- Drive wheel of a small indoor robot; ten are needed a year.
- Running diameter over the tyres: 102 mm.
- Tyres: two rubber O-rings, 90 mm inside and 3 mm thick, side by side.
- Datum: the wheel's inner face, toward the robot.
- A metal hub drives it. Its flange, 34 mm across and 3 mm thick, must end flush with the inner face, and has four M3 clearance holes on a 26 mm circle. The hub's set screw bears on the flat of the motor's shaft, midway between two of these holes.
- The motor's 6 mm D shaft, 5.5 mm over its flat, passes through the hub and ends 8.5 mm beyond the inner face.
- Loads: 13 N on the tread, and up to 1.0 N m of torque through the hub.
- Space for the wheel: 20 mm wide.

The tyres fix the rim. A 3 mm cord in a groove 2 mm deep stands out 1 mm, so a 100 mm disc runs at 102 mm. The groove's floor is 96 mm across and stretches the 90 mm ring by about 7%, which holds it on.

A solid disc, 16 mm wide, leaves room for two grooves at 7 mm pitch. It is printed in PETG on its outer face with the hub's recess upward, and supports fill the grooves.

The recess is 34.3 mm across and 3 mm deep. It centres the wheel on the hub, so the screws don't have to. They run into four inserts and share the torque: 1.0 N m at 13 mm radius is 19 N a screw. The D bore has 0.15 mm of play all round, because the shaft shouldn't drive the print directly.

The model, in OpenSCAD:

```openscad
// Wheel.

$fn = 192;

INSERT_OVER = 1;  // a heat-set insert's hole is this much over its thread
INSERT_HOLE_DEPTH = 7.5;
LEAD_IN = 0.5;
PILOT_PLAY = 0.15;
WHEEL_D = 100;
WHEEL_W = 16;
GROOVE_W = 3;
GROOVE_DEPTH = 2;
GROOVE_PITCH = 7;
HUB_FLANGE_D = 34;
HUB_FLANGE_T = 3;
HUB_PCD = 26;
HUB_SCREWS = 4;
SHAFT_D = 6;
SHAFT_FLAT = 5.5;
eps = 0.01;

// A hole going up from z = 0.
module bore(d, depth) {
    translate([0, 0, -eps])
        cylinder(h = depth + eps, d = d);
}

// A lead-in chamfer at a hole's mouth.
module mouth(d, size = LEAD_IN) {
    translate([0, 0, -eps])
        cylinder(h = 2 * size + eps, r1 = d / 2 + size + eps, r2 = d / 2 - size);
}

module insert_holes(thread = 3, depth = INSERT_HOLE_DEPTH) {
    for (k = [0 : HUB_SCREWS - 1])
        rotate([0, 0, 45 + 360 * k / HUB_SCREWS])
            translate([HUB_PCD / 2, 0, 0])
                bore(thread + INSERT_OVER, depth);
}

// The gearmotor's 6 mm D shaft, its flat toward -y.
module shaft_section(play = 0) {
    difference() {
        circle(r = SHAFT_D / 2 + play);
        translate([-SHAFT_D / 2, SHAFT_D / 2 - SHAFT_FLAT - play - SHAFT_D])
            square(SHAFT_D);
    }
}

// A lead-in chamfer around the D-shaped hole, flat included.
module shaft_mouth(play = 0, size = LEAD_IN) {
    flat = SHAFT_D / 2 - SHAFT_FLAT - play;
    intersection() {
        mouth(SHAFT_D + 2 * play, size);
        rotate([90, 0, 90])
            linear_extrude(height = 2 * SHAFT_D, center = true)
                polygon([
                    [flat - size - 2 * eps, -2 * eps],
                    [SHAFT_D, -2 * eps],
                    [SHAFT_D, 2 * size + eps],
                    [flat + size + eps, 2 * size + eps]
                ]);
    }
}

module groove_section() {
    hull()
        for (way = [-1, 1])
            translate([way * (GROOVE_DEPTH - GROOVE_W / 2), 0])
                circle(d = GROOVE_W, $fn = 32);
}

module wheel() {
    difference() {
        rotate_extrude()
            difference() {
                square([WHEEL_D / 2, WHEEL_W]);
                for (way = [-1, 1])
                    translate([WHEEL_D / 2, (WHEEL_W + way * GROOVE_PITCH) / 2])
                        groove_section();
            }

        // play on the 6 mm D shaft
        translate([0, 0, -eps])
            linear_extrude(height = WHEEL_W + 2 * eps)
                shaft_section(PILOT_PLAY);

        // pilot for the hub
        bore(HUB_FLANGE_D + 2 * PILOT_PLAY, HUB_FLANGE_T);
        mouth(HUB_FLANGE_D + 2 * PILOT_PLAY);

        translate([0, 0, HUB_FLANGE_T]) {
            shaft_mouth(PILOT_PLAY);
            insert_holes();
        }
    }
}

wheel();
```
